Four of these uprights stand on the steel floor plate of a hospital cart and hold up its machinery deck, 120 a year in all. Each fills the 535 mm between the plate and a flat steel beam 40 mm wide; a 40 mm square cross tube butts against its inner side, flush with its top. Plate, beam and cross tube are all welded to the post. Three equipment shelves hang between the posts, each with a tapped M5 hole facing the post's middle line, 156, 276 and 406 mm above the plate. A post carries about 1 kN when the arm above reaches to one side, and shares a 50 N sideways push at the top with the other three.

At 1 kN strength is no issue; sway is, since the deck above carries a positioning arm. I use 40 × 40 × 5 mm square tube in S235, which matches the beam and the cross tube in width. Its second moment, with the corners taken as sharp, is (40⁴ − 30⁴)/12 = 146,000 mm⁴. A quarter of 50 N, on a post taken as free at its top, bends it 12.5 × 535³ / (3 × 210,000 × 146,000) = 0.02 mm.

The tube is sawn square to 535 mm. Three 5.5 mm holes go right through both walls at the shelf heights, so a long M5 screw passes from the outside into each shelf. At a hole pair some 620 mm² of steel is left, and 1 kN gives under 2 MPa. As the holes pass both walls, all four posts are the same and fit at any corner.

The part in CadQuery (millimetres):

```python
"""Post. z is counted from the floor under the cart: the plate's top, on which the post stands, is at z = 185."""

import cadquery as cq

CLEARANCE = {2.5: 2.9, 3: 3.4, 4: 4.5, 5: 5.5, 6: 6.6, 8: 9, 12: 13.5}
BASE_Z = (160, 185)
TUBE = 40
TUBE_WALL = 5
BEAM_Z = 720
TRAY_Z = (360, 480, 610)


def square_tube(start, end):
    plane = cq.Workplane("XY", origin=(0, 0, start))
    bore = plane.rect(TUBE - 2 * TUBE_WALL, TUBE - 2 * TUBE_WALL).extrude(end - start)
    return plane.rect(TUBE, TUBE).extrude(end - start).edges("|Z").fillet(TUBE_WALL).cut(bore)


def make_post():
    holes = (
        cq.Workplane("XZ")
        .pushPoints([(0, z - 19) for z in TRAY_Z])
        .circle(CLEARANCE[5] / 2)
        .extrude(TUBE, both=True)
    )
    return square_tube(BASE_Z[1], BEAM_Z).cut(holes)


result = make_post()
```
